An actuator lifts a scrubbing head by this lever, which turns on the same rod as the head's link. On the floor the link must be free to rise off the lever, while springs draw the two together.

Datum: pivot axis; u along the level link, v up.

- Pivot: a tube of 25 mm outside diameter, fixed in the lever.
- The link's cross tube, 30 mm, lies at (60, 0). The lever carries it from below and lets it rise by 16°, then stops it.
- Actuator: 10 mm pin at (0, 88), in a clevis slot 8.4 mm wide; up to 2.5 kN along u.
- Two springs hook on a 12 mm pin at (125, −74) and pull toward (200, 0), about 350 N together.
- The head's lower link has a 30 mm cross tube too, at (60, −80) when level; limb and tail must clear it while the lever swings from −20° to 13.5°.
- Wet, detergent.
- 300 a year.

Everything acts in one plane, so a single laser-cut plate does it. The clevis slot sets 8 mm of S235; the plate is welded to its pivot tube and coated.

The link's tube lies in a jaw. The lower edge supports it with 0.05 mm of play, and the upper edge is that line mirrored to the tube's top and turned by 16°, so it stops the tube squarely at the end of its float.

If the actuator pushes with its full 2.5 kN, the jaw carries about 2.5 × 88 / 60 = 3.7 kN from it. The springs pull 140 mm from the pivot and add 0.35 × 140 / 60 = 0.8 kN, so 4.5 kN in all. Its lower limb is 22 mm deep and bends 19 mm from the load. The springs' pull on the tail relieves it there, so the worst case leaves them out: 70 Nm / 645 mm³ = 108 MPa. The upright arm, 33 mm wide at its root, sees 2.5 kN × 30 mm = 75 Nm, or 52 MPa.

The lower limb runs on into a tail for the spring pin, so lifting and pressing need no second part. The step between them clears the lower link's tube. It comes closest with the lever at −20° and the link 16° off it: 80 cos 20° − 60 sin 16° − 38 − 15 = 5.6 mm are left under the limb. The tail stays at least 6.5 mm away.

The part in FreeCAD (millimetres):

```python
"""Lever. Its tail pulls the head down by two springs, so the actuator sets the brushes' pressure and not their height."""

import math
import FreeCAD as App
import Part
from FreeCAD import Vector


def outline(points, z):
    """A closed sketch through points (u, v, corner radius)."""
    corners = []
    for before, here, after in zip(points[-1:] + points[:-1], points, points[1:] + points[:1]):
        p, radius = Vector(here[0], here[1], z), here[2]
        a = (Vector(before[0], before[1], z) - p).normalize()
        b = (Vector(after[0], after[1], z) - p).normalize()
        half = a.getAngle(b) / 2
        run = radius / math.tan(half)
        middle = p + (a + b).normalize() * (radius / math.sin(half) - radius)
        corners.append((p + a * run, middle, p + b * run))
    edges = []
    for corner, following in zip(corners, corners[1:] + corners[:1]):
        edges.append(Part.Arc(*corner).toShape())
        if (following[0] - corner[-1]).Length > 1e-6:
            edges.append(Part.LineSegment(corner[-1], following[0]).toShape())
    return Part.Face(Part.Wire(edges))


def upright(z0, z1, points):
    """Extrudes a plan (x, y)."""
    return outline(points, z0).extrude(Vector(0, 0, z1 - z0))


LINK_T = 8
LEVER = 88
FLOAT = 16
TAIL = (125, -74)


def holes_at(shape, points, z, d, depth=16):
    """Holes that begin just above each site and go against its z."""
    return shape.cut([Part.makeCylinder(d / 2, depth + 1, Vector(x, y, z - depth)) for x, y in points])


LINK_TUBE = (30, 4)
LEVER_TUBE_D = 25


def lever_plate(low):
    """A lever turns freely on the upper link's rod. The link's tube lies in its jaw, and can rise off it by FLOAT."""
    r = LINK_TUBE[0] / 2 + 0.05
    turn = App.Rotation(Vector(0, 0, 1), FLOAT)
    upper = lambda u, v: tuple(turn.multVec(Vector(u, v, 0)))[:2]
    p = upright(-LINK_T / 2, LINK_T / 2, [(-13, LEVER + 13, 12), (-24, -24, 22), (45, -38, 20), *low, (41, -r, 4), (*upper(41, r), 4), (*upper(74, r), 4), (*upper(74, r + 14), 6), (16, 58, 10), (13, LEVER + 13, 12)])
    p = holes_at(p, [(0, 0)], LINK_T / 2, LEVER_TUBE_D + 0.3)
    return holes_at(p, [(0, LEVER)], LINK_T / 2, 10.2)


u, v = TAIL
p = lever_plate([(104, -38, 6), (u - 13, v - 14, 10), (u + 15, v - 14, 12), (u + 15, v + 14, 10), (105, -LINK_TUBE[0] / 2 - 0.05, 15)])
p = holes_at(p, [TAIL], LINK_T / 2, 12.2)

result = p
Part.show(result)
```
